This hollow shaft carries a robot's forearm and turns it ±150°, while a 40 mm guide tube with 6 mm leads on its outside passes through; 300 are needed a year. Measured rearward from the floor of the forearm's recess (110 mm across, 12 mm deep, eight M6 threads and a 5 mm pin on a 95 mm circle), it meets an 80 mm lip seal at 14 to 20 mm, a crossed roller bearing of 70 mm bore at 22 to 35, a loose 68.2 mm bore spacer to 97, a gear wheel of 68 mm bore with an 8 mm keyway to 122, an M65 × 2 lock nut to 134, and a 60 mm bore bearing at 135 to 145. The wheel drives it with up to 58 N m, and when the elbow runs into its stop, the forearm bends it at the front bearing with 950 N m at most.

What passes through sets the size. A 40 mm tube with 6 mm leads around it needs more than 52 mm, so the bore is 54 mm.

The loads are then small. At the front bearing the section is 70 mm outside, and bending gives 950,000 / 21,700 = 44 MPa at most. The thin places matter more: 3 mm remains under the key seat and at the rear bearing, and 4 mm under the thread relief. That, the seal track and the fine thread call for steel, so it is 42CrMo4.

Apart from the thread relief, the diameters fall toward the rear: 110, 80, 70, 68, 65 and 60 mm. Bearing, spacer, wheel and nut all slide on from that end, and one nut clamps the stack. All seats and the thread are turned in one chucking, so they run true to each other.

The rear seat is 0.02 mm under 60 mm, so the second bearing can slide along it. The flange's screw heads are sunk 6.5 mm.

The part in CadQuery (millimetres):

```python
"""J4 shaft."""

import cadquery as cq

FIT = 0.04  # comes off a spigot or shaft that is pushed in by hand
LEAD = 0.5  # lead-in chamfer
FLOAT = 0.3
SLIDE = 0.02  # play of a bearing ring that slides
CLEARANCE = {3: 3.4, 4: 4.5, 5: 5.5, 6: 6.6, 8: 9, 10: 11}
COUNTERBORE = {3: 6.5, 4: 8, 5: 10, 6: 11, 8: 15, 10: 18}
B6812_BORE, B6812_WIDTH = 60, 10
J4_CROSSED_BORE, J4_CROSSED_WIDTH = 70, 13
J4_SEAL_BORE = 80
J4_BEARING_X = -232
CASE_BACK_X = -119
J4_FLANGE, J4_FLANGE_T, J4_FLANGE_PCD, J4_BORE, J4_WHEEL_SEAT, J4_NUT = 110, 12, 95, 54, 68, 65
J4_WHEEL_X = -142
J4_WHEEL_W = 10
J4_HUB_LENGTH = 15
J4_KEY = 8
ROOT_DOWEL = 5
ROOT_X = -242
J4_SHAFT_X = ROOT_X - J4_FLANGE_T


def steps_to_corners(steps, start):
    """Corners (r, z) of a row of steps (diameter, z at which it ends)."""
    return [(d / 2, z) for (d, end), begin in zip(steps, [start, *(z for _, z in steps)]) for z in (begin, end)]


def chamfered(corners, lead):
    """The section with a lead-in on each outside corner."""
    out = []
    for before, corner, after in zip([corners[-1], *corners], corners, [*corners[1:], corners[0]]):
        back, on = cq.Vector(before) - cq.Vector(corner), cq.Vector(after) - cq.Vector(corner)
        if corner[0] > 3 and on.cross(back).z > 0 and min(back.Length, on.Length) > 1.5 * lead:
            out += [(cq.Vector(corner) + way.normalized() * lead).toTuple()[:2] for way in (back, on)]
        else:
            out.append(corner)
    return out


def turned(outside, bore, start=0, lead=LEAD):
    """A turned body along z; outside and bore are steps (diameter, z at which it ends)."""
    corners = chamfered(steps_to_corners(outside, start) + steps_to_corners(bore, start)[::-1], lead)
    return cq.Workplane("XZ").polyline(corners).close().revolve(360, (0, 0, 0), (0, 1, 0))


J4_HUB_X, J4_NUT_X = J4_WHEEL_X - J4_HUB_LENGTH, J4_WHEEL_X + J4_WHEEL_W
J4_KEY_X = J4_HUB_X + 11

steps = [(J4_FLANGE - FIT, ROOT_X), (J4_SEAL_BORE, J4_BEARING_X), (J4_CROSSED_BORE, J4_BEARING_X + J4_CROSSED_WIDTH - 0.5), (J4_WHEEL_SEAT - FIT, J4_NUT_X - 2.5),
         (J4_NUT - 3, J4_NUT_X + 2), (J4_NUT, CASE_BACK_X - FLOAT), (B6812_BORE - SLIDE, CASE_BACK_X + B6812_WIDTH + 1)]
steps = [(d, x - J4_SHAFT_X) for d, x in steps]

flange_top = cq.Workplane("XY", origin=(0, 0, J4_FLANGE_T))
key_seat = (
    cq.Workplane("YZ", origin=(J4_WHEEL_SEAT / 2, 0, J4_KEY_X - J4_SHAFT_X))
    .slot2D(20, J4_KEY, 90)
    .extrude(-4)
)

shaft = (
    turned(steps, [(J4_BORE, steps[-1][1])])
    .copyWorkplane(flange_top)
    .polarArray(J4_FLANGE_PCD / 2, 22.5, 360, 8)
    .cboreHole(CLEARANCE[6], COUNTERBORE[6], 6.5, J4_FLANGE_T + 0.5)
    .copyWorkplane(flange_top)
    .pushPoints([(J4_FLANGE_PCD / 2, 0)])
    .hole(ROOT_DOWEL, J4_FLANGE_T + 0.5)
    .cut(key_seat)
)

result = shaft
```
